A spraying aircraft carries its pump and inner nozzles on a level cross member between its two landing-gear sides. This is that member. All places are measured along it from its middle.

- Landing-gear clamps: bore 14.05 mm, 20 mm wide, at ±323 mm.
- Nozzle bushes: bore 14.05 mm, at ±272 mm; they slide on from the ends.
- Pump hangers: one M3 bolt each, 7° from level, at ±42 mm.
- End hinges: a spigot 12.7 mm across and 36 mm long enters each end, its shoulder at ±335 mm. An M3 bolt parallel to those keys it at ±306 mm, with 0.1 mm of play at most.
- Load: the pump group weighs 0.5 kg, and three times that in a hard landing.
- Sag under the pump at rest: 1 mm at most.
- Wet with crop chemicals; mass matters.
- 300 a year.

The clamps and spigots leave room for a tube of 14 mm with a 0.6 mm wall, so the question is whether so thin a wall is enough. In a hard landing each hanger brings 7.4 N, 281 mm from its clamp. That is 2.1 N m on 81 mm³, or 26 MPa. At rest the middle sags about 0.7 mm. 7075-T6 has ample strength for this, and anodising protects it from the spray.

The piece is stock tube, sawn to 670 mm so that both hinge shoulders seat on its ends, then drilled. All four cross holes run the same way, 7° from level. The pump's weight bends the tube up and down, so they lie near the unstressed middle of its height.

The hanger holes are 3.3 mm, for easy fitting. Those for the hinges are 3.1 mm, since play there would show at the far end of whatever the hinge carries.

The part in build123d (millimetres):

```python
"""Centre boom, along x from its middle. Its cross holes are drawn along y; fitted, the tube is turned 7 degrees about x."""

from build123d import *

UP = (Align.CENTER, Align.CENTER, Align.MIN)
CLEAR = {3: 3.3, 4: 4.3, 5: 5.3}  # clearance holes
KEY_HOLE = 3.1
BOOM_PIVOT_X = 357
TUBE_WALL = 0.6
BOOM_D = 14
BOOM_WALL = TUBE_WALL
KNUCKLE_BACK = -22
KNUCKLE_BOLT = -51
HANGER_X = 42
CENTRE_HOLES = [(i * x, d, (0, 1, 0), True) for x, d in ((HANGER_X, CLEAR[3]), (BOOM_PIVOT_X + KNUCKLE_BOLT, KEY_HOLE)) for i in (1, -1)]
d = BOOM_D
wall = BOOM_WALL
start = -BOOM_PIVOT_X - KNUCKLE_BACK
end = BOOM_PIVOT_X + KNUCKLE_BACK
axis = Axis.X
holes = CENTRE_HOLES

with BuildPart() as length:
    with BuildSketch(Plane(axis.direction * start, z_dir=axis.direction)):
        Circle(d / 2)
        Circle(d / 2 - wall, mode=Mode.SUBTRACT)
    extrude(amount=end - start)
    for at, size, way, through in holes:
        with Locations(Plane(axis.direction * at, z_dir=way)):
            Cylinder(size / 2, 2 * d, align=Align.CENTER if through else UP, mode=Mode.SUBTRACT)

result = length.part
```
